- Gives a swinging bar on a rover's deck a longer bearing. One a year.
- Datum: the bar's underside, on its upright pivot axis.
- The bar is 10 mm thick, with an 18 mm bore and four 4.5 mm holes on a 42 mm circle. Pockets in its underside begin 28 mm either side of the axis.
- A flanged plastic bush, 16 x 18 mm, comes from below. Its body is 16 mm long and its flange 24 mm wide and 1 mm thick.
- The deck is 14 mm below the datum; a fixed collar under the bush takes up 8 mm of that.
- Links pull on the bar with up to 400 N, 7.5 mm below the datum, so they also try to tilt it.
- It swings ±12°, slowly, in rain and dust.

The links pull below the bar, so the bush is tilted as well as pushed. In the bar alone it would be held over 10 mm. A ring underneath makes that 15 mm and spares a thicker bar over its whole length.

The ring is 5 mm thick, which with the bush's 1 mm flange fills the room above the collar. It is turned from 6061-T6 bar and bored 18 mm, in line with the bar's own bore.

Four M4 threads on the 42 mm circle take screws from the bar's top, where a key reaches them; ring and deck are only 9 mm apart, so no key reaches a head there. At 52 mm in diameter the ring leaves 5 mm from the thread circle to its rim, and lies on the solid metal between the bar's pockets.

CAD program (CadQuery, mm):

```python
"""Bar hub. z points up from the ring's underside, so the datum, the bar's underside, is at z = 5."""

import cadquery as cq

LEAD_IN = 0.5

BOGIE_BUSH = 18
BAR_HUB_D, BAR_HUB_T = 52, 5
BAR_SCREWS, BAR_SCREWS_D = 4, 42  # the screws on the bar's top hold a hub under it, which lengthens the bush's seat

hub = (
    cq.Workplane("XY")
    .circle(BAR_HUB_D / 2)
    .circle(BOGIE_BUSH / 2)
    .extrude(BAR_HUB_T)
    .edges("%CIRCLE")
    .chamfer(LEAD_IN)
)

hub = (
    hub.faces(">Z")
    .workplane(origin=(0, 0, BAR_HUB_T))
    .polarArray(BAR_SCREWS_D / 2, 45, 360, BAR_SCREWS)
    .hole(4)
)

result = hub
```
